This plate sets the 24 stops of a collet indexer. It sits on a 44.01 mm spindle seat with an 8 mm wide key reaching 24.2 mm from the axis. Its front face bears on a housing face 56 mm across, and it has 19 mm of length and a 53 mm radius to turn in. An 8 mm sprung pin, tapered 4° a side from 0.2 mm behind its tip and 6.13 mm across 2.2 mm behind it, enters the front 2.2 mm deep, 39 mm from the axis, and carries 770 N sideways.

Unused stops are filled from the rear by M8 x 1 screws, 16 mm long with a 5.3 x 4.5 mm tip, which back out 3 mm. The rear also takes a ring on six M3 screws at 45.8 mm radius, a nut lock on any of five M3 holes at 31 mm, and at 31 mm a sprung detent, 2.9 mm thick with a 4.05 mm head. We build 500 a year and have no jig grinder.

Spacing matters most, and it can't be corrected by jig grinding after hardening. So the blank is turned from 31CrMoV9, bore and tapered holes are cut in one holding, and the plate is nitrided, which distorts little. Only the bore is honed afterwards.

Each of the 24 holes is M8 x 1 from the rear, then 7 mm, then 5.5 mm for the last 4.5 mm, opening 4° a side to 6.1 mm. The step is the filler screw's seat, which brings its tip flush.

A recess 0.7 mm deep, 3° before each hole, lets the pin drop early. It leaves 1.3 mm of wall to bear on the pin's taper on that side: 770 / (6 × 1.3) = 99 MPa.

The detent's bore narrows from 4.2 to 3 mm over the last 4 mm, which holds its head in, and an M5 thread in front takes a plug. The five lock holes are 72° apart. The rim is 98 mm across, with 24 tick marks.

CAD program (FreeCAD, mm):

```python
"""Index plate, from its rear face at z = 0 to its front face at z = 19."""

import math
import FreeCAD as App
import Part
from FreeCAD import Vector


def polar(r, angle):
    return r * math.cos(math.radians(angle)), r * math.sin(math.radians(angle))


def slope(angle):
    return math.tan(math.radians(angle))


DIVISIONS = 24
STEP = 360 / DIVISIONS
SEAT_D = 44
FEATHER_W = 8
FEATHER_H = 5
FEATHER_FLOOR = 19.2
PLATE_D = 98
PLATE_T = 19
HOLE_R = 39
HOLE_D, HOLE_L, HOLE_TAPER = 5.5, 4.5, 4
HOLE_MOUTH = HOLE_D + 2 * HOLE_L * slope(HOLE_TAPER)
LEAD_D, LEAD_DEPTH, LEAD_AT = 6.35, 0.7, polar(HOLE_R, 3)  # lets the pin drop early and meet the far wall of an open hole
TICK_D, TICK_DEPTH, TICK_L = 1.6, 0.3, 9
MASK_D = 8
MASK_PITCH = 1
MASK_TAP = 13
RING_SCREWS = [polar(45.8, STEP / 2 + 60 * k) for k in range(6)]
M3_TAP = 6.5
M3_DRILL = 8.5
LOCK_R = 31
LOCK_HOLES = [polar(LOCK_R, 180 + 72 * k) for k in range(5)]  # with the 24 notches of the M42 x 1 nut behind the plate they set the end play in steps of 0.008
DETENT_R = 31
DETENT_D = 3
DETENT_GUIDE = 4
DETENT_BORE = 4.2
DETENT_TAP = 7


def section(outside, inside=()):
    """Half section of a round piece; both outlines are (diameter, height), from the bottom up."""
    inside = inside or [(0, outside[0][1]), (0, outside[-1][1])]
    points = [Vector(d / 2, 0, z) for d, z in [*outside, *reversed(inside)]]
    return Part.Face(Part.makePolygon(points + points[:1]))


def turned(profile):
    """The round piece with this half section."""
    return profile.revolve(Vector(0, 0, 0), Vector(0, 0, 1), 360)


def around(shape):
    """Copies of a shape at every division."""
    return [shape.rotated(Vector(0, 0, 0), Vector(0, 0, 1), STEP * k) for k in range(DIVISIONS)]


def hole(at, way, *steps):
    """A stepped hole; each step is (diameter, depth)."""
    cylinders = [Part.makeCylinder(d / 2, depth, at, way) for d, depth in steps]
    return cylinders[0].multiFuse(cylinders[1:]).removeSplitter()


def chamfered(d, length, edge):
    """Outline of a cylinder with both edges broken; a negative edge gives a bore."""
    return [(d - 2 * edge, 0), (d, abs(edge)), (d, length - abs(edge)), (d - 2 * edge, length)]


PLATE_OUTSIDE, PLATE_BORE = chamfered(PLATE_D, PLATE_T, 0.8), chamfered(SEAT_D, PLATE_T, -0.5)
INDEX_HOLE = [(HOLE_D, PLATE_T - HOLE_L), (HOLE_MOUTH, PLATE_T)]
KEYWAY_TO = FEATHER_FLOOR + FEATHER_H + 0.3

core = MASK_D - MASK_PITCH
stepped = turned(section([(MASK_D, 0), (MASK_D, MASK_TAP), (core, MASK_TAP), (core, PLATE_T - HOLE_L), *INDEX_HOLE]))
stepped.translate(Vector(HOLE_R, 0, 0))
lead = Part.makeCylinder(LEAD_D / 2, LEAD_DEPTH, Vector(*LEAD_AT, PLATE_T - LEAD_DEPTH))
tick = Part.makeCylinder(TICK_D / 2, TICK_L, Vector((PLATE_D + TICK_D) / 2 - TICK_DEPTH, 0, PLATE_T - TICK_L))
keyway = Part.makeBox(KEYWAY_TO, FEATHER_W, PLATE_T, Vector(0, -FEATHER_W / 2, 0))

plate = turned(section(PLATE_OUTSIDE, PLATE_BORE))
plate = plate.cut(around(stepped))
plate = plate.cut(around(lead))
plate = plate.cut(around(tick))
plate = plate.cut(keyway)

holes = [hole(Vector(*at, 0), Vector(0, 0, 1), (3, M3_TAP), (2.5, M3_DRILL)) for at in RING_SCREWS + LOCK_HOLES]
holes.append(hole(Vector(0, DETENT_R, PLATE_T), Vector(0, 0, -1),
                  (5, DETENT_TAP), (DETENT_BORE, PLATE_T - DETENT_GUIDE), (DETENT_D, PLATE_T)))
plate = plate.cut(holes)

result = plate.removeSplitter()
Part.show(result)
```
